Two rods guide the suction head of a sack robot up and down by 300 mm. Please specify the rod. Heights are from the underside of the fixed tool frame.

It runs in two ball bushes for a 25.4 mm shaft, between 14 mm below and 195 mm above the datum. Both must stay filled at every height. Its lower end stands on the head's plate, whose top moves between 87 and 387 mm below the datum. A clamp with a 25.4 mm bore grips it there, and an M10 x 40 screw comes up through the plate, which is 19.05 mm thick. A roof plate is 514 mm above the datum.

In a hard swing, with the head down, the rod carries 130 N m at the lower bush. Balls roll on it some hundreds of times an hour, in flour dust. We use 400 a year.

With the head down, the rod must span 387 + 195 = 582 mm to fill the upper bush. With the head up, it may be at most 87 + 514 = 601 mm long, or it strikes the roof. I choose 585 mm, which leaves 3 mm at one end of the travel and 16 mm at the other.

Rolling balls would groove soft steel, so the rod is cut from hardened and ground shafting. At 25.4 mm the bending stress is 130,000 / 1,609 = 81 MPa.

The lower end has an M10 thread for the 21 mm of screw that comes through the plate. The clamp holds the rod by friction alone; the screw keeps it from slipping out.

Both ends are chamfered on the grinder, as the surface is hard. The upper chamfer is 2 mm long, so that the rod enters the bushes without tearing their seals or pushing out balls.

The part in CadQuery (millimetres):

```python
"""Guide rod. z = 0 is its lower end, which stands on the head's plate."""

import cadquery as cq

GUIDE_ROD = (25.4, 585)

d, length = GUIDE_ROD

# Blind M10 thread for a screw that goes in by 21
thread_d = 10
pitch = 1.5
core = thread_d - pitch
tapped = 21 + 2 * pitch
depth = 21 + 5 * pitch

profile = [
    (0, 0),
    (d / 2 - 0.45, 0),
    (d / 2, 1),
    (d / 2, length - 2),
    (d / 2 - 0.45, length),
    (0, length),
]

hole = (
    cq.Workplane("XZ")
    .polyline([
        (0, 0),
        (thread_d / 2, 0),
        (thread_d / 2, tapped),
        (core / 2, tapped),
        (core / 2, depth),
        (0, depth + 0.3 * core),
    ])
    .close()
    .revolve(360, (0, 0, 0), (0, 1, 0))
)

result = (
    cq.Workplane("XZ")
    .polyline(profile)
    .close()
    .revolve(360, (0, 0, 0), (0, 1, 0))
    .cut(hole)
)
```
